A removable cover closes the opening in a robot's upper back, behind which a computer and its plugs are serviced; one goes on each of 500 robots a year. With y measured aft from the column's axis and z from the floor, the opening is centred at z = 1,131 and is 164 mm wide and 128 mm high at its sides, with upper and lower edges that peak 5 mm further out in the middle. The torso's skin round it lies on the centre line at y = 136, 164 and 177 for z = 1,060, 1,130 and 1,190, where the torso's half width is 133, 152 and 159 mm. Four M4 pillars end at y = 115.7, at x = ±68 and z = 1,078 and 1,172. An emergency stop button with a 30 mm head, carried by the frame, comes through at x = 0, z = 1,165, and people may strike it hard.

The cover must continue a doubly curved skin and reach pillars well below it, so I mould it in ABS with a 3 mm wall and paint it. It stands 0.4 mm inside the opening all round.

The pillars end under the skin, about 15 mm down at the lower pair and 50 mm at the upper. Each screw therefore sits in a well that starts at 9 mm bore and widens outward by 1° of draft, in line with the tool's straight pull. The well's 3 mm floor bears on the pillar, so tightening the screw does not bend the skin.

The screw holes are 4.8 mm, roomy for M4, because one moulding has to meet four separate pillars.

The hole for the stop button is 32 mm, which leaves 1 mm round its head. A blow on the button goes into the frame and not into the cover.

The cover's paint is white, with a yellow ring round this hole, 60 mm across. The ground behind an emergency stop button should be yellow (ISO 13850), so that people find it at once, and a cover that is white all over would miss that. The ring is 14 mm wide and ends 4.6 mm below the cover's upper edge. It is sprayed over the white through a mask that is centred on the hole.

The part in build123d (millimetres):

```python
"""Back cover. Opens the way to the Android computer, its plugs, the stop button and the screen's screws"""

import math
from bisect import bisect
from functools import cache
from itertools import accumulate
from build123d import *

WALL = 3  # formed and large moulded shells
DRAFT = 1
ROOMY = 4.8  # ISO 273 coarse for M4, where a shell meets the welded column
TORSO = ((880, 121, -126, 116, 0, 2, 2), (940, 111, -126, 108, 0, 2.2, 2), (1000, 116, -132, 112, 1, 2.4, 2.1), (1060, 133, -130, 136, 16, 2.6, 2.2),
         (1130, 152, -112, 164, 50, 2.7, 2.2), (1190, 159, -84, 177, 80, 2.6, 2.2), (1230, 149, -57, 180, 95, 2.5, 2.2), (1270, 113, -20, 180, 107, 2.5, 2.2), (1310, 62, 25, 176, 118, 2.5, 2.2))
STOP_Z, STOP_Y = 1165, 162
HATCH_Z, HATCH, HATCH_PEAK, HATCH_POST = 1131, (164, 128), 5, 100  # the back cover, over the Android computer
TUBE = 25.4
TUBE_X = 68
COMPUTER_SCREWS = (1078, 1172)
UPRIGHT = Plane((0, 0, 0), x_dir=(0, 0, 1), z_dir=(0, 1, 0))
UP = (0, 0, 1)
BACK = (0, 1, 0)


def smooth(xs, ys):
    """A natural cubic spline through the points, running on straight beyond them."""
    h = [b - a for a, b in zip(xs, xs[1:])]
    rate = [(b - a) / step for a, b, step in zip(ys, ys[1:], h)]
    bend = [0.0] * len(xs)
    for _ in range(40):
        for k in range(1, len(h)):
            bend[k] = (6 * (rate[k] - rate[k - 1]) - h[k - 1] * bend[k - 1] - h[k] * bend[k + 1]) / (2 * (h[k - 1] + h[k]))

    def value(x):
        k = min(max(bisect(xs, x) - 1, 0), len(h) - 1)
        t = min(max(x - xs[k], 0), h[k])
        start, change = rate[k] - h[k] * (2 * bend[k] + bend[k + 1]) / 6, (bend[k + 1] - bend[k]) / h[k]
        return ys[k] + start * t + bend[k] * t**2 / 2 + change * t**3 / 6 + (start + bend[k] * t + change * t**2 / 2) * (x - xs[k] - t)

    return value


def hull(rows, inset=0, at=Plane.XY, ends=None, rings=25):
    """A flowing solid along X through rows (x, y0, y1, z0, z1, z of the widest line, fullness below, fullness above), its skin moved in by inset. ends: the two powers that round its ends."""
    xs, *columns = zip(*rows)
    columns = [smooth(xs, c) for c in columns]

    def point(u, turn):
        c = math.cos(math.pi * u)
        along, size = (-math.copysign(abs(c) ** (2 / ends[0]), c), math.sin(math.pi * u) ** (2 / ends[1])) if ends else (2 * u - 1, 1)
        x = xs[0] + (xs[-1] - xs[0]) * (along + 1) / 2
        y0, y1, z0, z1, mid, below, above = (f(x) for f in columns)
        c, s = math.cos(turn), math.sin(turn)
        n, high = (above, z1 - mid) if s > 0 else (below, mid - z0)
        r = size * (abs(c) ** n + abs(s) ** n) ** (-1 / n)
        return Vector(x, (y0 + y1) / 2 + (y1 - y0) / 2 * r * c, mid + high * r * s)

    def skin(u, turn):
        p = point(u, turn)
        return p - (point(u, turn + 1e-4) - p).normalized().cross((point(u + 1e-4, turn) - p).normalized()).normalized() * inset

    first = math.asin(0.1 ** (ends[1] / 2)) / math.pi if ends else 0
    fine = [first + (1 - 2 * first) * k / 600 for k in range(601)]
    if ends:
        c = math.cos(math.pi * first) ** (2 / ends[0])
        fine = [math.acos(math.copysign(abs(a) ** (ends[0] / 2), a)) / math.pi for a in (c * math.cos(math.pi * k / 600) for k in range(601))]
    line = [point(u, 0) for u in fine]
    steps = [b - a for a, b in zip(line, line[1:])]
    run = [0, *accumulate(a.length + bool(ends) * 0.6 * a.get_angle(b) for a, b in zip(steps, steps[1:] + steps[-1:]))]
    wires = []
    for k in range(rings):
        u = fine[min(bisect(run, run[-1] * k / (rings - 1)) - 1, 600)]
        points = [skin(u, math.radians(35 + 15 * j)) for j in range(24)]
        if k in (0, rings - 1):
            points = [Vector(sum(q.X for q in points) / 24, p.Y, p.Z) for p in points]
        ways = [(points[j + 1] - points[j - 1]) * (2 / 3) - (points[j + 2] - points[j - 2]) / 12 for j in (0, 12, 0)]
        wires.append(at * Wire([Edge.make_spline((points * 2)[12 * j : 12 * j + 13], ways[j : j + 2], parameters=list(range(13)), scale=False) for j in (0, 1)]))
    return Solid.make_loft(wires)


def prism(face, plane, start, end):
    """The face, laid on the plane, from start to end along its normal."""
    return Solid.extrude((plane.offset(start) * face).faces()[0], plane.z_dir * (end - start))


def peg(at, way, d, length, draft=DRAFT):
    """A round boss or hole that starts at d and widens by its draft."""
    plane = Plane(at, z_dir=way)
    return Solid.make_cone(d / 2, d / 2 + length * math.tan(math.radians(draft)), length, plane) if draft else Solid.make_cylinder(d / 2, length, plane)


def cups(wells, level):
    """Screw wells (seat, way they open, bore, floor, length): level 0 is their hollow, 1 their outside."""
    return [peg(Vector(at) + Vector(way) * floor * (1 - level), way, d + 4 * level, length + 2 - level) for at, way, d, floor, length in wells]


def seat(at, way=UP):
    """Where a screw or fitting bears, its z toward the side it comes from."""
    return Location(Plane(at, z_dir=way))


def drill(spots, d, depth=20):
    """Holes in the piece that is being built."""
    with Locations(*spots):
        Hole(d / 2, depth)


HATCH_WELLS = [((s * TUBE_X, TUBE / 2 + 3 + HATCH_POST, z), BACK, 9, WALL, 70) for s in (1, -1) for z in COMPUTER_SCREWS]


@cache
def torso_body(inset=0):
    return hull([(z, -w, w, *rest) for z, w, *rest in TORSO], inset, UPRIGHT, rings=17)


def hatch(grow=0):
    """Its upper and lower edges slope from the middle, which drafts the torso halves."""
    x, z = HATCH[0] / 2 + grow, HATCH[1] / 2 + grow
    with BuildSketch() as outline:
        Polygon((x, -z), (x, z), (0, z + HATCH_PEAK), (-x, z), (-x, -z), (0, -z - HATCH_PEAK), align=None)
        fillet([v for v in outline.vertices() if abs(v.X) > 1], 14 + grow)
    return prism(Pos(0, HATCH_Z) * outline.sketch, Plane.XZ, -195, -100)


with BuildPart() as part:
    add(torso_body())
    add(hatch(-0.4), mode=Mode.INTERSECT)
    add(torso_body(WALL).cut(*cups(HATCH_WELLS, 1)), mode=Mode.SUBTRACT)
    add(cups(HATCH_WELLS, 0), mode=Mode.SUBTRACT)
    drill([seat(w[0], BACK) for w in HATCH_WELLS], ROOMY, 5)
    drill([seat((0, STOP_Y + 10, STOP_Z), BACK)], 32, 15)  # stop button; the paint round it is yellow, 60 across

result = part.part
```
